- Holds down a removable deck plate, four to each half, without a screw on the visible face.
- Datum: the deck's underside, z = 0, and the inboard edge of a window in the plate below, y = 0; y is outboard.
- Deck: 3 mm aluminium 5052, coated after the hook is joined to it.
- Plate below: 4 mm steel, underside at z = −71. The hook passes down through the window and catches under its inboard edge.
- Motion: the deck slides 19 mm outboard to let go, then lifts straight up.
- Load: 50 N upward from a hand under the deck's edge, possibly all on one hook.
- 1600 a year.

Reaching 71 mm down and then inboard asks for a Z: a 20 mm flange under the deck, an upright web, and a tongue below. Two bends in a strip 30 mm wide make it. It is the deck's own alloy, so it spot-welds to it and takes the same coat.

The web stands 3 mm outboard of the window's edge, which allows for placing errors. The tongue bites 15 mm under the plate, and a slide of 19 mm frees it with 4 mm to spare. Its top lies 1 mm below the plate, so it slides in without scraping, and the deck can lift by no more than that.

With 50 N at the tongue's tip the lever is 19 mm to the web, and 30 mm to a spot weld in the middle of the flange's flat: there 1.5 N m on a section of 30 x 2 mm, or 75 MPa. 5052-H32 yields at over 130 MPa, but the weld softens some 10 mm of the width, which may then yield at 65 MPa. The other 20 mm would bear the whole moment at 113 MPa. So 2 mm is enough, even when one hook takes the whole pull.

CAD program (CadQuery, mm):

```python
"""Deck hook. Welded under the deck, it reaches through a window of the top plate and under its inboard edge; y is outboard, from the web's inboard face, which stands 3 mm outboard of the window's edge"""

import cadquery as cq

groove_z = 319.5
deck_z = 386.5
top_t = 4
top_z = groove_z - top_t
sheet_t = 2
hook_w, hook_flange, hook_bite, hook_side_play, hook_lift_play = 30, 20, 15, 3, 1  # a deck half slides inboard, and hooks under the top plate

t, tongue = sheet_t, top_z - hook_lift_play - sheet_t / 2 - deck_z
tip = -hook_side_play - hook_bite
upper, lower = tongue + t / 2, tongue - t / 2  # the tongue's faces

hook = (
    cq.Workplane("YZ")
    .polyline([
        (hook_flange, 0), (0, 0), (0, upper), (tip, upper),
        (tip, lower), (t, lower), (t, -t), (hook_flange, -t),
    ])
    .close()
    .extrude(hook_w / 2, both=True)
)

# The bends, with the inside radius t
hook = hook.edges(
    cq.selectors.NearestToPointSelector((0, t, -t)) + cq.selectors.NearestToPointSelector((0, 0, upper))
).fillet(t)
hook = hook.edges(
    cq.selectors.NearestToPointSelector((0, 0, 0)) + cq.selectors.NearestToPointSelector((0, t, lower))
).fillet(2 * t)

result = hook
```
